Under a cleaning robot, two metal contacts meet the sprung pins of its charging dock. This is one of them; both are the same, so 200,000 are needed a year.

It lies against the underside of an ABS floor 2 mm thick. Take the point where the pin should land as zero. The robot may stop up to 5 mm off in any direction, and the pin's tip is 2 mm across. Two slots go through the floor, each 5.2 mm long fore and aft and 1.2 wide. Both are centred 4 mm to the rear, and their outer edges are 8.0 mm to the left and right. The contact has to be held by these slots alone. Inside the robot a wire for 0.6 A at 19 V is soldered to it. The pin slides on as the robot drives in, over damp and dusty floors, every day.

The pin can touch anywhere within 6 mm of the centre, so the plate measures 16 mm fore and aft and 13.4 across. It is stamped from 0.4 mm brass, which conducts and solders well and bends without cracking. Nickel plating keeps the sliding face from tarnishing in the damp.

Two tabs, 5 mm wide, rise at the sides through the slots. Their outer faces stand 16 mm apart, against the slots' outer edges, so the plate can't shift sideways. After it is in place, the tabs are folded outward over the floor by 3 mm. That clamps the 2 mm floor between plate and tabs, with no screw or glue. Either folded end also gives the wire a flat place to be soldered. That can't be done in place: the ABS under the tab softens near 100 °C, far below the heat of soldering, and the clamp would slacken. So the wire is soldered to the inner face of a tab's last 2.5 mm before the contact is put in, and goes up through the slot ahead of it; its plug is fitted afterwards. Beside the tab the slot leaves 0.8 mm for the joint.

The bends have an inside radius of 0.4 mm, equal to the thickness. Only the plate's 0.4 mm stands below the floor, and its corners are rounded by 1 mm. But the pin comes along the floor from the front, and a square edge would meet it as a step of 0.4 mm, which would scrape its tip at every docking and might catch it. So the lower front edge has a ramp 1 mm long and 0.3 mm high. It is coined in the stamping die before that edge is cut, because the squeezed brass spreads forward. Of the step 0.1 mm is left, which a domed tip 2 mm across meets at 26 degrees to the floor, not at 53 as it would the full 0.4 mm. The ramp ends 7 mm from the centre, so the pin still comes to rest on the flat.

The part in CadQuery (millimetres):

```python
"""Charging pad."""

import cadquery as cq

WALL = 2
PAD_W = 16
PAD_T = 0.4
PAD_BEND = 0.4
PAD_RAMP_L = 1  # coined into the lower front edge, where the dock's pin slides on
PAD_RAMP_H = 0.3
TAB_X = 4
TAB_W = 5
TAB_FOLD = 3
PAD_L = PAD_W - 2 * (PAD_T + PAD_BEND) - 1


def pad_section(x):
    """The strip of a charging pad, seen along x: tabs up through the floor, and folded out over it."""
    t, r, half = PAD_T, PAD_BEND, PAD_W / 2
    return (
        cq.Workplane("YZ", origin=(x, 0, 0))
        .lineTo(half - r - t, 0)
        .tangentArcPoint((r + t, r + t))
        .lineTo(half, t + WALL - r)
        .tangentArcPoint((r, r))
        .lineTo(half + TAB_FOLD, t + WALL)
        .lineTo(half + TAB_FOLD, 2 * t + WALL)
        .lineTo(half + r, 2 * t + WALL)
        .tangentArcPoint((-r - t, -r - t))
        .lineTo(half - t, t + r)
        .tangentArcPoint((-r, -r))
        .lineTo(0, t)
        .mirrorY()
    )


plate = cq.Workplane("XY").rect(PAD_W, PAD_L).extrude(PAD_T).edges("|Z").fillet(1)
strip = pad_section(TAB_X - TAB_W / 2).extrude(TAB_W)

# the ramp's slope runs on past the plate at both ends, for a clean cut
front = -PAD_W / 2
ramp = (
    cq.Workplane("XZ")
    .polyline([
        (front + 2 * PAD_RAMP_L, -PAD_RAMP_H),
        (front - PAD_RAMP_L, 2 * PAD_RAMP_H),
        (front - PAD_RAMP_L, -PAD_RAMP_H),
    ])
    .close()
    .extrude(PAD_W / 2, both=True)
)

result = plate.union(strip).cut(ramp)
```
